A floating stone may sway 5 to 7 mm before this part, fixed under it, meets a cushioned hole of 52 mm bore in the stand; the hole's lower edge is 133 mm below the stone, and the side push there is up to 800 N. It also spaces a loose collar 12 mm below that edge, held by an M16 screw that runs up into a threaded insert in a 28 mm hole in the stone, 0.3 mm below its surface, and is tightened to 100 N m. For transport the collar is turned over, and its cup of 40.5 mm bore must pass over the part. The yearly need is 300, for dry indoor use.

One thick tube does both jobs, with the M16 screw through it. Its length is 133 + 12 = 145 mm. An outside diameter of 40 mm gives 6 mm of sway and slips into the collar's cup with 0.5 mm to spare.

It is turned from S235 bar, drilled from each end and zinc plated. The bore is 16.5 mm, not the usual 18, because 1 mm of sideways play on the screw would eat a sixth of the sway.

The screw pulls about 31 kN, which is 30 MPa in the sleeve. The part bears on a ring of stone from 28 to 40 mm across, and that joint would start to open at about 230 N m. The side push makes 800 N x 133 mm = 106 N m, so the sleeve stays seated, with 17 MPa of bending.

The part in CadQuery (millimetres):

```python
"""Stop sleeve, screwed straight to the stone. Alike at both ends; as drawn, the collar is at z = 0 and the stone at the top."""

import cadquery as cq

SPRING_H = 104
FLOAT = 12  # from the hole's lower edge down to the collar
SLEEVE_D = 40
SLEEVE_BORE = 16.5
LINER_RIM = 8
LINER_SEAT = 21
SLEEVE_L = SPRING_H + LINER_SEAT + LINER_RIM + FLOAT

result = (
    cq.Workplane("XY")
    .circle(SLEEVE_D / 2)
    .circle(SLEEVE_BORE / 2)
    .extrude(SLEEVE_L)
)
```
